We need the lower cross member at mid-length of a walking machine's chassis. It is welded between two upright posts, 100 mm square with a 6 mm wall and corners rounded to 9 mm, whose facing sides are 940 mm apart.

Datum: the posts' lower ends and their common centre plane. The beam's underside is level with the post ends. A 25 mm plate, welded on afterwards across each post's lower end, reaches 12 mm under the beam. An equipment tray rests on it 120 mm higher and reaches 15 mm past the centre plane from the front. Two filter bowls hang behind the beam, 310 mm each side of the middle; their fronts are 45 mm behind the centre plane.

When one leg carries its side of the machine, its post bends the beam's end with 14 kN m, once in each gait cycle. A lighter beam higher up takes a share, but size this one for all of it. It works outdoors, painted with the chassis. One a year.

The height is settled at 120 mm by the tray, so width and wall have to carry the moment. I use S355 box tube, which is closed against twist, welds straight to the posts and only needs sawing to 940 mm and bevelling.

Square ends will not do. The post stops level with the beam's underside, so there is no ledge for a fillet under the wall that the leg's load stretches, and a bead there would hold off the plate below. So both ends have a 45° bevel all round, 9 mm into the 10 mm wall. The 1 mm left at the root butts against the post and melts into the first run. Weld it right through and grind the underside flush.

At 80 mm wide with a 10 mm wall, the section modulus is about 99,000 mm³ with its rounded corners. The full 14 kN m then gives 141 MPa, 2.5 times below yield. A 60 mm wide tube with the same wall would see 177 MPa.

This load comes back at every gait cycle, at a weld, so yield is not the limit. A box tube welded to a plate from outside stands a swing of about 50 MPa for two million cycles, and its life falls with the cube of the stress. 2,000,000 × (50/141)³ gives about 89,000 cycles at the full moment, against 45,000 for the 60 mm tube. The post's 6 mm face bends under the beam's 10 mm walls and may crack sooner; I have not worked out when, and that must be done before the chassis is welded. Look over both ends, beam and post, for cracks before each day's walking. The 25 mm plate hides the weld under the beam, where the pull is greatest, and a crack there shows only once it has run up into the sides. Have that weld tested by ultrasound, from the beam's underside beside the plate, before the first walk and then every 10,000 cycles.

Going wider does not work either. 80 mm leaves 5 mm to the filter bowls and 10 mm of post on each side. The post's rounded corner takes 9 mm of that, so the side welds too must lie in the bevel. The tube has no holes, so nothing but the welds weakens it near its ends.

CAD program (CadQuery, mm):

```python
"""Middle beam. X runs along it from one post's face; Y = 0 is the posts' centre plane, and Z = 0 is mid-height, 60 mm above the posts' lower ends."""

import cadquery as cq

POST_W = 100
POST_X = 520

# box tube along X
w = 80  # wider than the chassis's other low cross members, for the moment of a leg that carries its side of the machine alone
h = 120
wall = 10
length = 2 * POST_X - POST_W
BEVEL = wall - 1  # at 45° round both ends, for a weld right through; leaves 1 mm at the root to butt against the post

bore = (
    cq.Workplane("YZ")
    .rect(w - 2 * wall, h - 2 * wall)
    .extrude(length)
    .edges("|X")
    .fillet(wall / 2)
)
tube = (
    cq.Workplane("YZ")
    .rect(w, h)
    .extrude(length)
    .edges("|X")
    .fillet(1.5 * wall)
    .faces("<X or >X")
    .edges()
    .chamfer(BEVEL)
    .cut(bore)
)

result = tube
```
